- Hinge pin of a drone's folding leg; drawing it must free the leg for service.
- Datum: middle of the hinge. The leg has two prongs, each centred 9.15 mm from the middle. Outside them are two 6 mm cheeks, centred at 16 mm, with their outer faces 38 mm apart.
- A tie bar 2.28 mm thick lies against each cheek. Bores are 8 mm in leg and cheeks, 8.2 mm in the ties.
- A hard landing pushes the leg outboard with 2.8 kN and down with 0.9 kN. At worst each tie takes 1.0 kN of the outboard load and each cheek 0.4 kN; the cheeks alone take the downward load.
- Slow swing through 60°, greased, in salt spray.
- 100 a year.

A bolt would put its thread in the loaded bore and could clamp the hinge tight. I use a plain headed pin with a clip, turned from 316 bar and passivated, since grease alone won't keep salt out.

The shank is 7.95 mm, a running fit in the 8 mm bores. Shear is low: 2,800 N over two sections of 49.6 mm² is 28 MPa. Bending decides. From the middle of a prong, the tie gives 1.0 kN × 11 mm and the cheek 0.4 kN × 6.9 mm, together about 13.8 N·m. The downward load adds 3.1 N·m at right angles, which makes 14.1. On 49.3 mm³ that is about 290 MPa. Annealed 316 would bend, so the bar must be cold-drawn, and a landing test has to confirm it.

The grip is 42.96 mm: cheeks and ties, plus 0.4 mm of play so the hinge stays free. The head is 10.5 mm across and 2 mm thick. The 6 mm clip groove lies outside the second tie, where the pin no longer bends.

The model, in CadQuery:

```python
"""Pivot pin. The underside of its head is z = 0 and the shank runs along -z;
with the head against its tie, the middle of the hinge is at z = -21.28."""

import cadquery as cq

LEAD_IN = 0.4
PIVOT_D = 8
TIE_T = 2.28
HOUSING_W = 38


def half_section(profile):
    """A profile of (radius, height) points, to be revolved about z."""
    return cq.Workplane("XZ").polyline(profile).close()


C = LEAD_IN
PIVOT_GRIP = HOUSING_W + 2 * TIE_T + 0.4
PIVOT_GROOVE = (3, -PIVOT_GRIP - 0.75, -PIVOT_GRIP)  # for a DIN 6799 clip 6
PIVOT_R = (PIVOT_D - 0.05) / 2
PIVOT_PROFILE = [
    (0, -PIVOT_GRIP - 2.5),
    (PIVOT_R - C, -PIVOT_GRIP - 2.5),
    (PIVOT_R, C - PIVOT_GRIP - 2.5),
    (PIVOT_R, 0),
    (5.25, 0),
    (5.25, 2 - C),
    (5.25 - C, 2),
    (0, 2),
]


def groove_section(r, z0, z1):
    return half_section([(r, z0), (r + 2, z0), (r + 2, z1), (r, z1)])


pin = half_section(PIVOT_PROFILE).revolve(360, (0, 0, 0), (0, 1, 0))
pin = pin.cut(groove_section(*PIVOT_GROOVE).revolve(360, (0, 0, 0), (0, 1, 0)))

result = pin
```
